- Joins a robot's wheel to its driven axle. 400 a year.
- Datum: outer face of the wheel bearing; distances run outward.
- Axle: 20 mm across, with a 6 mm wide round-ended key, 18 mm long, that stands 2.5 mm proud from 7 to 25 mm. The axle's full diameter ends at 26 mm. A nut with a 30 mm washer clamps the hub against the bearing's inner ring, which is 28.6 mm across.
- Seal: a lip for a 32 mm shaft runs between 1 and 7 mm. The fixed housing round it ends at 7 mm.
- Wheel disc: 5 mm thick, inner face at 20 mm, 40.2 mm centre hole, four 9 mm holes on a 68 mm circle for M8 screws.
- Load: 60 N·m peak torque either way, 620 N radially, 215 N sideways at 143 mm radius.
- Water and grit outside the seal.

The key sets the material. At 60 N·m it carries 60 / 0.010 = 6 kN. Its straight length of 12 mm stands 2.5 mm proud, so the pressure is 6,000 / 30 = 200 MPa. That is too close to the yield of mild steel, so I turn the hub from C45 bar and zinc plate it, except on the seal's seat.

The hub is 27 mm long, 1 mm past the axle's full diameter, so the nut clamps the hub and not the axle's step. Its inner face touches the bearing only within 28.4 mm and steps back 0.5 mm outside that, clear of the outer ring.

The first 10 mm is a 32 mm seat for the seal. Grit under the lip would soon wear through soft zinc, so the seat is masked from the plating, induction hardened to 55 HRC, plunge ground to Ra 0.2 to 0.8 µm and greased. Then comes a 90 mm flange, 10 mm thick, that starts 3 mm clear of the housing and ends at 20 mm, where the wheel sits. It gives the four M8 threads 10 mm of depth. A 40 mm spigot centres the wheel. The keyway is broached right through.

The model, in build123d:

```python
"""Hub."""

import math
from build123d import *

WHEEL_BEARING = (20, 47, 14)
SEAL = (32, 42, 7)
HUB_FLANGE = (10, 20)
HUB_LONG = 27
HUB_PILOT = 40
HUB_D = 90
WHEEL_PCD = 68
AXLE_KEY = (6, 18)
UP = (Align.CENTER, Align.CENTER, Align.MIN)


def polar(radius, degrees):
    return radius * math.cos(math.radians(degrees)), radius * math.sin(math.radians(degrees))


def bolt_circle(diameter, count=4, start=45):
    return [polar(diameter / 2, start + 360 * k / count) for k in range(count)]


def peg(plane, d, start, end, at=(0, 0)):
    return Solid.make_cylinder(d / 2, end - start, Plane(plane.from_local_coords((*at, start)), x_dir=plane.x_dir, z_dir=plane.z_dir))


def outlined(points, radius=0, grow=0):
    """A polygon, moved out by grow, with its corners rounded."""
    with BuildSketch(mode=Mode.PRIVATE) as sketch:
        turn = sum(a[0] * b[1] - a[1] * b[0] for a, b in zip(points, (*points[1:], points[0])))
        Polygon(*(points if turn > 0 else points[::-1]), align=None)
        if grow:
            offset(amount=grow, kind=Kind.INTERSECTION)
        if radius:
            fillet(sketch.vertices(), radius)
    return sketch.sketch


def turned(*points):
    """A round body about z from its half section (radius, z)."""
    with BuildPart() as part:
        revolve(Plane.XZ * outlined(points).face(), Axis.Z)
    return part.part


def bores(plane, d, start, end, places=((0, 0),)):
    """Round holes in the open part."""
    add([peg(plane, d, start, end, at) for at in places], mode=Mode.SUBTRACT)


HUB_KEYWAY = 12.8

r, (a, b) = WHEEL_BEARING[0] / 2 + 0.02, HUB_FLANGE
with BuildPart() as part:
    add(turned((r + 0.5, 0), (14.2, 0), (14.2, 0.5), (SEAL[0] / 2 - 0.6, 0.5), (SEAL[0] / 2, 1.5), (SEAL[0] / 2, a), (HUB_D / 2 - 1, a), (HUB_D / 2, a + 1), (HUB_D / 2, b - 1),
               (HUB_D / 2 - 1, b), (HUB_PILOT / 2, b), (HUB_PILOT / 2, HUB_LONG - 1), (HUB_PILOT / 2 - 1, HUB_LONG), (r, HUB_LONG), (r, 0.5)))
    with Locations((HUB_KEYWAY / 2, 0, 0)):
        Box(HUB_KEYWAY, AXLE_KEY[0], HUB_LONG, align=UP, mode=Mode.SUBTRACT)
    bores(Plane.XY, 8, a, b, bolt_circle(WHEEL_PCD))

result = part.part
```
